Powder leaves our sifter through closed chutes, two per machine, 240 a year. Design the end piece that turns the flow downward into a drum.

The datum is a vertical axis at the chute's end, with height zero at the chute's inlet sill. The floor is 1.5 mm sheet. Its top is 17.6 mm below zero at the axis, and it falls outward at 4 degrees. The roof's underside runs parallel, 85 mm above it. Two straight side walls of 1.5 mm sheet run into the end piece tangentially, at 45 degrees to the left of the outward direction and 104 to the right, seen from above.

A dust sleeve for a 150 mm tube slips on from below and needs 40 mm of straight length. A 5 mm wire bead will be added at the lower rim to hold it. This is food contact: no ledges or crevices, and every seam gets polished.

Making the rounded nose and the outlet as one tube saves a seam where all the powder turns. The sleeve sets its outside at 150 mm. In 1.5 mm stainless 316 that leaves a 147 mm bore.

The shape is laser-cut flat, rolled, welded along one seam and polished. A radius of 75 mm is fifty thicknesses, so it rolls easily.

Over the front 150 degrees, between the two side walls, the tube keeps its full height and forms the end of the chute. Its top is cut parallel to the roof. Round the back it is cut down to just under the floor, so powder slides off the floor into the bore without meeting an edge.

The cuts stop 0.1 mm short of floor and roof, which is the gap for a TIG seam. The tube ends 80 mm below zero, which leaves at least 50 mm of straight outside above the bead for the sleeve.

The model, in CadQuery:

```python
"""Spout nose. One tube is nose and outlet: its back is cut down to the floor."""

from math import acos, atan2, cos, degrees, radians, sin, tan
import cadquery as cq


def polar(r, bearing, z=0):
    """Bearings round the machine run anticlockwise from +x."""
    return cq.Vector(r * cos(radians(bearing)), r * sin(radians(bearing)), z)


GAP = 0.1  # fit-up gap of a TIG seam
SHEET = 1.5
FRAME_R = 375
ROOT_HALF, SPOUT_H, SPOUT_FALL = 29, 85, 4  # half the angle that the chute's inlet spans on the frame, height inside, and fall in degrees
NOSE = cq.Vector(580, -170)
NOSE_R = 75
OUTLET_Z = -80
ROOT_X = FRAME_R * cos(radians(ROOT_HALF))
SLOPE = cq.Plane((ROOT_X, 0, 0), (1, 0, -tan(radians(SPOUT_FALL))), (tan(radians(SPOUT_FALL)), 0, 1))


def tangent(point, centre, r, side):
    """Where a line from the point touches a circle."""
    way = point - centre
    return centre + polar(r, degrees(atan2(way.y, way.x) + side * acos(r / way.Length)))


def wall_normal(side):
    """The outward normal of a spout's side, which runs from the frame to the nose."""
    root = polar(FRAME_R + GAP, side * ROOT_HALF)
    end = tangent(root, NOSE, NOSE_R - SHEET, -side)
    return (end - NOSE).normalized()


slope = cq.Plane(SLOPE.origin - NOSE, SLOPE.xDir, SLOPE.zDir)
above = cq.Workplane(slope).rect(1000, 1000).extrude(300)
na, nb = wall_normal(-1), wall_normal(1)

back = (
    cq.Workplane("XY", origin=(0, 0, OUTLET_Z))
    .polyline([(0, 0), nb * 200, (-200, 200), (-200, -200), na * 200])
    .close()
    .extrude(300)
    .intersect(above.translate(slope.zDir * (-SHEET - GAP)))
)

result = (
    cq.Workplane("XY", origin=(0, 0, OUTLET_Z))
    .circle(NOSE_R)
    .circle(NOSE_R - SHEET)
    .extrude(300)
    .cut(above.translate((0, 0, SPOUT_H - GAP)))
    .cut(back)
)
```
